Needed: a shelf in the nose of an unmanned aircraft for the nose-wheel servo and three battery packs. Two a year.

Datum: the servo's upright output axis, on the centreline.
- Lengthwise walls stand 227 mm apart, 3 mm thick. Each may have one slot up to 40 mm long, centred 26 mm aft.
- Servo: standard case, 40.4 x 20 mm, lying across the aircraft and dropped in from above, its middle 10.1 mm to the right of the axis. Four screws on a 49.5 x 10 mm pattern.
- Packs: 26 wide, 138 long, 46 high, 290 g each, on edge, centred 19 mm aft at 54 and 90 mm left and 90 mm right. Held by 20 mm straps.
- The servo's lead comes up from below on the right.
- The landing-gear block begins 75 mm aft; ballast rods end 58 mm ahead.
- Hard landing: 8 g.

A flat shelf bonded between plywood walls is best made of the same stuff: 3 mm aircraft plywood, laser-cut with every opening in one pass.

It is 110 mm long, from 44 mm ahead of the servo's axis to 66 aft, which stays 9 mm off the gear block. The packs overhang it a little at both ends. A 40 mm tab on each side enters the wall, so the steering force doesn't rest on a glued edge alone.

Each pack has a pair of 4 x 22 mm slots for its strap. They are the weak line, leaving 88 mm of width. At 8 g the packs and servo bend the shelf by about 1.6 N m there: 1600 / 132 = 12 MPa, which the plywood bears easily.

The servo's window has 0.25 mm of room all round. A 20 mm hole on the right passes the lead with its plug.

CAD program (CadQuery, mm):

```python
"""Steering tray. Carries the packs too.

Origin at the aircraft's nose, halfway through the sheet: x to the left, y aft, z up. The servo's axis stands at x 0, y 269.
"""

import cadquery as cq

NOSE_SEAM = 1078
PLY = 3
THICK_PLY = 6
KEEL_X = 115
FRAMES = {  # name: y, thickness, half span, rim, windows from x to x
    "Nose frame": (380, THICK_PLY, 335, 20, ((135, 270),)),
    "Duct frame": (750, PLY, None, 20, ((135, 275), (293, 420), (438, 535))),
    "Front spar frame": (1022, THICK_PLY, None, 28, ((135, 245), (265, 345), (430, 525))),
    "Rear spar frame": (NOSE_SEAM, THICK_PLY, None, 28, ((135, 245), (265, 345), (430, 484))),
    "Gear frame": (1470, THICK_PLY, None, 24, ((135, 290), (310, 470))),
    "Aft frame": (1790, PLY, None, 17, ((135, 300), (318, 480))),
    "Fin frame": (1985, PLY, 520, 13, ((190, 330),)),
    "Nozzle frame": (2085, THICK_PLY, KEEL_X - PLY / 2, 0, ()),
}
TRAY_TAB = 40
STEERING_TRAY, STEERING_LEAD_AT = (225, 335), (-56, 294)
LINK = 90
BLOCK_BACK = 18
SERVO_L = 40.4
SERVO_W = 20
SERVO_MID = -10.1
SERVO_HOLES = [(SERVO_MID + i * 24.75, j * 5) for i in (-1, 1) for j in (-1, 1)]
PACK = (26, 138, 46)
STRAP_W = 20
STRAP_T = 1.2
PACKS_X, PACKS_Y = {"pack A": 54, "pack B": 90, "engine": -90}, 288  # on edge on the steering tray, as far forward as they go
BOTH = (1, -1)


def frame_face(name, face):
    """y of a frame's front (-1) or rear (1) face."""
    return FRAMES[name][0] + face * FRAMES[name][1] / 2


NOSE_Y = frame_face("Nose frame", -1) - BLOCK_BACK
KEEL_IN, KEEL_OUT = KEEL_X - PLY / 2, KEEL_X + PLY / 2

front, rear = STEERING_TRAY
servo_y = NOSE_Y - LINK
strap_slots = [(x + k * (PACK[0] + STRAP_T) / 2, PACKS_Y) for x in PACKS_X.values() for k in BOTH]

tabs = cq.Workplane("XY", origin=(0, rear - TRAY_TAB, 0)).box(2 * KEEL_OUT - 0.4, TRAY_TAB, PLY)

result = (
    cq.Workplane("XY", origin=(0, (front + rear) / 2, 0))
    .box(2 * KEEL_IN, rear - front, PLY)
    .union(tabs)
    .faces(">Z")
    .workplane(origin=(0, 0, 0))
    # The window and the four holes for the servo
    .pushPoints([(SERVO_MID, servo_y)])
    .rect(SERVO_L + 0.5, SERVO_W + 0.5)
    .cutThruAll()
    .pushPoints([(x, servo_y + y) for x, y in SERVO_HOLES])
    .hole(3.2)
    .pushPoints([STEERING_LEAD_AT])
    .hole(20)
    .pushPoints(strap_slots)
    .rect(4, STRAP_W + 2)
    .cutThruAll()
)
```
